A small reversing switch needs a sliding contact that bridges two pads on the underside of a circuit board. It has to touch at two points 14 to 15 mm apart.

The contact rides in a plastic slider. From the middle of its seat, the channel is 3.0 mm wide and 18.8 long, with a round peg of 1.3 mm at the centre. The board's gilded pads are 2.2 mm above the channel's floor and hold the contact down. The slider moves 7 mm each way, by hand.

Current is 0.15 A in normal running and never above 0.6 A, at 1.5 V. The touch must be light, because it adds to the push on the switch, yet sure enough for 1.5 V. Two go into each product, so 40,000 a year.

A contact that is also its own spring calls for phosphor bronze. It is stamped from 0.1 mm strip and bent.

It is 2.6 wide, with a 1.5 mm hole that drops over the peg. From a short flat base two legs rise at 20 degrees to rounded crests, which touch the board 14.5 mm apart. The ends turn down again, so no edge digs into a pad in either direction.

That is the shape under the board. The legs are bent 6 degrees further when free, so the board presses each down by about 0.6 mm. Over the 7.3 mm from peg to crest this gives 3 x 110,000 x 0.00022 x 0.6 / 7.3³, or about 0.1 N a side. The bending stress is near 200 MPa, and some 450 MPa beside the hole, which spring-hard bronze carries.

Overall length is 16.4 mm, inside the 18.8 mm channel.

CAD program (CadQuery, mm):

```python
"""Wiper. A leaf with two fingers that press up against the board."""

from math import cos, radians, sin
import cadquery as cq

JACK_L = 6.5
BOX_H = 17.5
BOARD_T = 1.6
BOARD_TOP = BOX_H - JACK_L
BOARD_Z = BOARD_TOP - BOARD_T
SLIDER_FLOOR = 7.2
WIPER_W, WIPER_T, WIPER_BASE, WIPER_ANGLE, WIPER_R, WIPER_TIP, WIPER_HOLE = 2.6, 0.1, 1.3, 20, 0.5, 0.8, 1.5
WIPER_LEG = (BOARD_Z - SLIDER_FLOOR - WIPER_T - (2 * WIPER_R + WIPER_T) * (1 - cos(radians(WIPER_ANGLE)))) / sin(radians(WIPER_ANGLE))

mid_r = WIPER_R + WIPER_T / 2
bend_x = mid_r * sin(radians(WIPER_ANGLE))
bend_z = mid_r * (1 - cos(radians(WIPER_ANGLE)))

path = (
    cq.Workplane("XZ")
    .moveTo(0, WIPER_T / 2)
    .lineTo(WIPER_BASE, WIPER_T / 2)
    .tangentArcPoint((bend_x, bend_z))  # knee
    .polarLine(WIPER_LEG, WIPER_ANGLE)
    .tangentArcPoint((2 * bend_x, 0))  # crest
    .polarLine(WIPER_TIP, -WIPER_ANGLE)
)

wiper = (
    cq.Workplane("YZ")
    .center(0, WIPER_T / 2)
    .rect(WIPER_W, WIPER_T)
    .sweep(path)
    .mirror("YZ", union=True)
    .cut(cq.Workplane("XY").circle(WIPER_HOLE / 2).extrude(WIPER_T, both=True))
)

result = wiper
```
